Between a reducer and the forearm that it rolls, this part carries a tilting moment of 2,870 N m and closes the grease room round a fixed 55 mm cable tube; 300 a year. From the forearm's root face, counting toward the forearm, the reducer's 168 mm output ends at -20 mm with an O-ring in its face, twelve M10 threads every 30° on a 144 mm circle and an 8 mm pin at 15°, while the fixed elbow, 276 mm across, ends at -28 mm. The forearm's root is also 276 mm, with a 203 mm opening 7 mm deep and behind it a hollow of about 170 mm that has room for the M10 heads, eight M12 screws on a 230 mm circle from 22.5°, and 10 mm pin holes at 0 and 180° on it; the tube needs a 55 x 72 x 8 mm lip seal.

Two screw circles that don't match need a ring between them, and splitting the joint here lets the forearm come off without opening the grease room.

Tilting loads the worst M10 screw with 4 × 2,870 / (12 × 0.144) = 6.6 kN and the worst M12 with 6.2 kN. Aluminium 6061-T6 carries that with long threads: the ring is 26 mm thick and tapped right through. It weighs about 4 kg, a third of a steel one.

It is turned from a larger sawn disc to 276 mm, flush with both neighbours.

- A 168 mm recess, 6 mm deep, centres it on the reducer; the back stays 2 mm clear of the elbow.
- A 200 mm spigot, 5 mm high, only leads the forearm on. Two pins in reamed 10 mm holes place it.
- A 72 mm bore, 8 mm deep, holds the lip seal, and a 58 mm bore behind it clears the tube.

The model, in build123d:

```python
"""Root ring."""

import math
from collections import namedtuple
from build123d import *

LEAD_IN = 0.5
DOWELS = {8: 20, 10: 24, 12: 40, 16: 40}  # ISO 2338, diameter: length; half of each is pressed into the piece that is fitted first
PITCH = {3: 0.5, 4: 0.7, 5: 0.8, 6: 1, 8: 1.25, 10: 1.5, 12: 1.75, 16: 2, 20: 2.5, 24: 3}
TAP_DRILL = {3: 2.5, 4: 3.3, 5: 4.2, 6: 5, 8: 6.8, 10: 8.5, 12: 10.2, 16: 14, 24: 21}
CLEAR = {3: 3.4, 4: 4.5, 5: 5.5, 6: 6.6, 8: 9, 10: 11, 12: 13.5, 16: 17.5, 20: 22}
Reducer = namedtuple("Reducer", "d flange pcd screw count pilot back nose carrier out out_pcd out_screw out_angles ratio dowel")  # dowel: its diameter and angle
J4_REDUCER = Reducer(220, 71, 203, 8, 16, 186, 15, 71, 168, 81, 144, 10, list(range(0, 360, 30)), 55, (8, 15))
Stage = namedtuple("Stage", "module pinion wheel face gear room room_deep support sleeve sleeve_bore")
J4_STAGE = Stage(2, 31, 69, 20, 34, 152, 58, (40, 68, 15), 55, 45)
SLEEVE_SEAL = (55, 72, 8)
BARREL_D = 276
J4_FLANGE_X = 451
ROOT_X = (J4_FLANGE_X, 474, 504)
ROOT_RING, ROOT_RECESS, ROOT_SPIGOT = 26, 6, (200, 5)  # the ring between reducer and forearm: thickness; the depth of its seat on the reducer, and its spigot
ROOT_SCREW, ROOT_PCD, ROOT_SCREWS, ROOT_DOWEL_ANGLES = 12, 230, 8, (0, 180)  # the spigot leads the forearm on, a dowel places it, and a diamond pin clocks it
X, Y, Z = Vector(1, 0, 0), Vector(0, 1, 0), Vector(0, 0, 1)


def polar(r, angle):
    return r * math.cos(math.radians(angle)), r * math.sin(math.radians(angle))


def spaced(count, start=0):
    return [start + k * 360 / count for k in range(count)]


def ring(centre, axis, pcd, angles):
    """Points on a pitch circle. Angles run from x to y, from x to z, or from y to z."""
    u, v = (Y, Z) if axis.X else (X, Z) if axis.Y else (X, Y)
    return [Vector(centre) + u * a + v * b for a, b in (polar(pcd / 2, angle) for angle in angles)]


def cut(*solids):
    add(list(solids), mode=Mode.SUBTRACT)


def stepped(outside, inside=(), edge=LEAD_IN):
    """The (diameter, z) outline of a turned piece. Steps are (diameter, z from, z to), in rising z; outer corners are chamfered."""
    points = [(d, z) for d, *zs in outside for z in zs] + ([(d, z) for d, *zs in inside for z in zs][::-1] or [(0, outside[-1][2]), (0, outside[0][1])])
    points = [p for p, q in zip(points, points[1:] + points[:1]) if p != q]
    out = []
    for a, p, b in zip(points[-1:] + points, points, points[1:] + points[:1]):
        u, v = Vector((p[0] - a[0]) / 2, p[1] - a[1]), Vector((b[0] - p[0]) / 2, b[1] - p[1])
        drilled = p[0] <= 18 and p[0] in (step[0] for step in inside)
        if p[0] and not drilled and u.cross(v).Z > 0 and min(u.length, v.length) > 2 * edge > 0:
            u, v = u.normalized() * edge, v.normalized() * edge
            out += [(p[0] - 2 * u.X, p[1] - u.Y), (p[0] + 2 * v.X, p[1] + v.Y)]
        else:
            out.append(p)
    return out


def turn(outline, mode=Mode.ADD):
    """Revolves a (diameter, z) outline about z."""
    revolve(Face(Wire.make_polygon([(d / 2, 0, z) for d, z in outline])), Axis.Z, mode=mode)


Holes = namedtuple("Holes", "points along d deep tapped blind reamed bore above", defaults=(False, False, False, None, 0))


def tapped(points, along, size, deep, blind=True, above=0):
    return Holes(points, along, size, deep, True, blind, above=above)


def dowel_holes(points, along, d):
    return Holes(points, along, d, DOWELS[d] / 2 + 2, blind=True, reamed=True)


def carrier_dowel(r, centre, axis, along):
    """The hole for the dowel that clocks a piece on a reducer's output, on its screw circle."""
    return dowel_holes(ring(centre, axis, r.out_pcd, [r.dowel[1]]), along, r.dowel[0])


def drill_depth(holes):
    return holes.deep + 3 * PITCH[holes.d] * (holes.tapped and holes.blind) if holes.tapped else holes.deep


def drill(*rows):
    tools = []
    for row in rows:
        core, deep = TAP_DRILL[row.d] if row.tapped else row.d, drill_depth(row)
        outline = [(0, -row.above), *([(row.bore[0], -row.above), row.bore, (row.d, row.bore[1])] if row.bore else [(row.d, -row.above)]), (row.d, row.deep)]
        outline += [(core, row.deep), (core, deep)] if deep > row.deep else []
        outline.append((0, deep + 0.3 * core * row.blind))
        tool = Solid.revolve(Face(Wire.make_polygon([(d / 2, 0, z) for d, z in outline])), 360, Axis.Z)
        tools += [tool.moved(Plane(p, z_dir=row.along).location) for p in row.points]
    cut(*tools)


ROOT_DOWELS = dowel_holes(ring((ROOT_X[0], 0, 0), X, ROOT_PCD, ROOT_DOWEL_ANGLES), X, 10)
RING_SEAT_Z = ROOT_RECESS - ROOT_RING
ROOT_RING_OUTLINE = stepped([(BARREL_D, -ROOT_RING, 0), (ROOT_SPIGOT[0], 0, ROOT_SPIGOT[1])],
                            [(J4_REDUCER.carrier, -ROOT_RING, RING_SEAT_Z), (J4_STAGE.sleeve + 3, RING_SEAT_Z, ROOT_SPIGOT[1] - SLEEVE_SEAL[2]), (SLEEVE_SEAL[1], ROOT_SPIGOT[1] - SLEEVE_SEAL[2], ROOT_SPIGOT[1])])
ROOT_RING_SCREWS = Holes(ring((0, 0, ROOT_SPIGOT[1]), Z, J4_REDUCER.out_pcd, J4_REDUCER.out_angles), -Z, CLEAR[J4_REDUCER.out_screw], ROOT_SPIGOT[1] - RING_SEAT_Z)
J4_DOWEL = carrier_dowel(J4_REDUCER, (0, 0, RING_SEAT_Z), Z, Z)
ROOT_RING_HOLES = [ROOT_RING_SCREWS, J4_DOWEL, tapped(ring((0, 0, 0), Z, ROOT_PCD, spaced(ROOT_SCREWS, 22.5)), -Z, ROOT_SCREW, ROOT_RING, blind=False),
                   dowel_holes(ring((0, 0, 0), Z, ROOT_PCD, ROOT_DOWEL_ANGLES), -Z, ROOT_DOWELS.d)]

with BuildPart() as root_ring:
    turn(ROOT_RING_OUTLINE)
    drill(*ROOT_RING_HOLES)

result = root_ring.part
```
